- Job: turn a chemical line through 90° between two tubes. Both ends are alike. Distances run along each axis from the point where the axes cross.
- Tube: 9.56 mm bore. Its end is flared to a sleeve of 14.3 mm bore, cut off at 33.0 mm. At 39.8 mm the sleeve turns, with a 1.5 mm inner radius, into a 45° cone that narrows outward. Only this cone may take the clamping load.
- Nut: 3/4-20 UNEF, 28.9 mm across, rim at 16.7 mm when tight. It needs 1.5 mm of further travel, then a stop before its 45° seat (16 mm diameter at 40.64 mm) touches this part.
- Loads: 780 N clamping each end; 13.1 bar at 24 °C, 3.45 bar at 150 °C.
- A 9.4 mm ball must pass.
- Mounting: cable tie or 6 mm pin, square to the plane of the axes.
- Liquids: HF, other acids, ammonia, solvents, to 150 °C; no metal.
- 20,000 a year.

The liquids call for PFA, and the volume for injection moulding, with the halves parting in the plane of the legs.

Each nose is 14.3 mm with a 45° tip, rounded 1.5 mm to match the flare. Its 87 mm² section behind the tip carries 780 N at 9 MPa, against a yield of about 14 at room temperature. At 150 °C PFA yields below 9 MPa, so the tip creeps and the clamping eases; the nut must then be retightened, with the line cold and drained, within its 1.5 mm of travel. The shoulder at 30.5 mm stays 2.5 mm off the tube's cut end.

A 22 mm collar at 15.2 mm stops the nut after its 1.5 mm of travel. It also keeps the two nuts apart, since their radius is 14.45 mm.

Core draft would narrow the bore to 9.0 mm at the corner, so it is reamed to 9.6 mm, each bore running 1 mm past the other's axis. The tip stays at 9.7 mm, close to the tube's bore, with a 0.2 mm chamfer for draining.

A 3.4 mm web carries a 6.6 mm eye, open along the mould's pull. It leaves 2.1 mm of wall to the bore.

The part in OpenSCAD (millimetres):

```openscad
// Body.

$fn = 96;

DRAFT = 0.5;  // on eye, noses and cores
TAPER = tan(DRAFT);
BLEND_R = 0.5;
LEG_D = 17.4;
CONE_AT = 12.8;
CONE_ANGLE = 35;
COLLAR_D = 22;  // the cone ends in a collar, which stops an empty nut short of the nose
COLLAR_AT = 15.2;  // collar and web stand back for the nut's take-up
GATE_PAD_W = 3;
WEB_T = 3.4;
EYE_D = 6.6;  // takes a cable tie or a 6 mm pin
EYE_AT = 10.2;
THREAD_D = 19.05;  // 3/4-20 UNEF
LEAD_IN = 0.8;
SHOULDER_AT = 30.5;
NOSE_D = 14.3;  // takes the flare of 1/2 x 0.062 in tube
TIP_AT = 41.9;
TIP_CHAMFER = 0.2;  // lets the tip drain into the bore
TIP_R = 1.5;
TIP_BORE = 9.7;
BORE = 9.6;  // reamed where the core's draft leaves less
BORE_PAST = 1;  // each bore runs past the other's axis, so that the corner is as wide
POINT_ANGLE = 118;  // of the drill before the reamer
TIP_D = TIP_BORE + 2 * TIP_CHAMFER;
FLARE_AT = TIP_AT - (NOSE_D - TIP_D) / 2;
CORNER_BORE = TIP_BORE - 2 * TIP_AT * TAPER;
MITRE = [1, 0, 1];  // normal of the plane between the legs
eps = 0.01;

function unit(v) = v / norm(v);

// Arc of radius r that rounds corner b, on the way from a to c
function fillet(a, b, c, r, steps = 12) =
    let (
        u = unit(a - b),
        v = unit(c - b),
        half = acos(u * v) / 2,
        inward = unit(u + v),
        across = unit(u - v),
        centre = b + inward * r / sin(half)
    )
    [for (i = [0 : steps])
        let (t = (90 - half) * (1 - 2 * i / steps))
        centre + r * (sin(t) * across - cos(t) * inward)];

// Quarter circle from the axis out to [r, 0], for the round end of a leg
function ball(r, steps = 24) =
    [for (i = [0 : steps]) let (t = -90 + 90 * i / steps) [r * cos(t), r * sin(t)]];

// The upright leg and its mirror image along -x
module both_legs() {
    children();
    mirror(MITRE) children();
}

// One leg: ball, shank, cone and collar, then thread, shoulder, nose and sealing tip
module leg_outside() {
    leg = LEG_D / 2;
    collar = COLLAR_D / 2;
    thread = THREAD_D / 2;
    nose = NOSE_D / 2;

    collar_edge = [collar, COLLAR_AT];
    thread_root = [thread, COLLAR_AT];
    thread_end = [thread, SHOULDER_AT - LEAD_IN];
    shoulder_edge = [thread - LEAD_IN, SHOULDER_AT];
    nose_root = [nose + (FLARE_AT - SHOULDER_AT) * TAPER, SHOULDER_AT];
    flare = [nose, FLARE_AT];
    // The flare runs on by eps, and the bore's chamfer trims it to an edge at TIP_AT
    tip = [TIP_D / 2 - eps, TIP_AT + eps];

    rotate_extrude()
        polygon(concat(
            ball(leg),
            [
                [leg, CONE_AT],
                [collar, CONE_AT + (collar - leg) * tan(CONE_ANGLE)],
                collar_edge
            ],
            fillet(collar_edge, thread_root, thread_end, BLEND_R),
            [thread_end, shoulder_edge],
            fillet(shoulder_edge, nose_root, flare, BLEND_R),
            fillet(nose_root, flare, tip, TIP_R),
            [tip, [0, TIP_AT + eps]]
        ));
}

// Mounting eye, drafted both ways from the middle of the web
module eye() {
    depth = LEG_D / 2;
    r = EYE_D / 2;
    mouth = r + depth * TAPER;
    translate([-EYE_AT, 0, EYE_AT])
        rotate([90, 0, 0])
            rotate_extrude()
                polygon([[0, -depth], [mouth, -depth], [r, 0], [mouth, depth], [0, depth]]);
}

// The outside of the body, without its passage
module solid_elbow() {
    difference() {
        union() {
            both_legs() leg_outside();
            // Web in the inner corner, with the mounting eye
            translate([-COLLAR_AT, -WEB_T / 2, 0])
                cube([COLLAR_AT, WEB_T, COLLAR_AT]);
        }
        eye();
    }
    // Pad on one collar, at which the gate is trimmed
    translate([BORE / 2, -GATE_PAD_W / 2, CONE_AT])
        cube([COLLAR_D / 2 - BORE / 2, GATE_PAD_W, COLLAR_AT - CONE_AT]);
}

// The passage of one leg as moulded: drafted from the tip, round at the corner
module leg_bore() {
    over = 2 * eps;
    rotate_extrude()
        polygon(concat(
            ball(CORNER_BORE / 2),
            [
                [TIP_BORE / 2, TIP_AT - TIP_CHAMFER],
                [TIP_D / 2 + over, TIP_AT + over],
                [0, TIP_AT + over]
            ]
        ));
}

// Reamed bore, ending in the drill's cone
module reamed_bore() {
    r = BORE / 2;
    point = r / tan(POINT_ANGLE / 2);
    over = 2 * eps;
    rotate_extrude()
        polygon([
            [0, -BORE_PAST - point],
            [r, -BORE_PAST],
            [r, TIP_AT + over],
            [0, TIP_AT + over]
        ]);
}

difference() {
    solid_elbow();
    both_legs() {
        leg_bore();
        reamed_bore();
    }
}
```
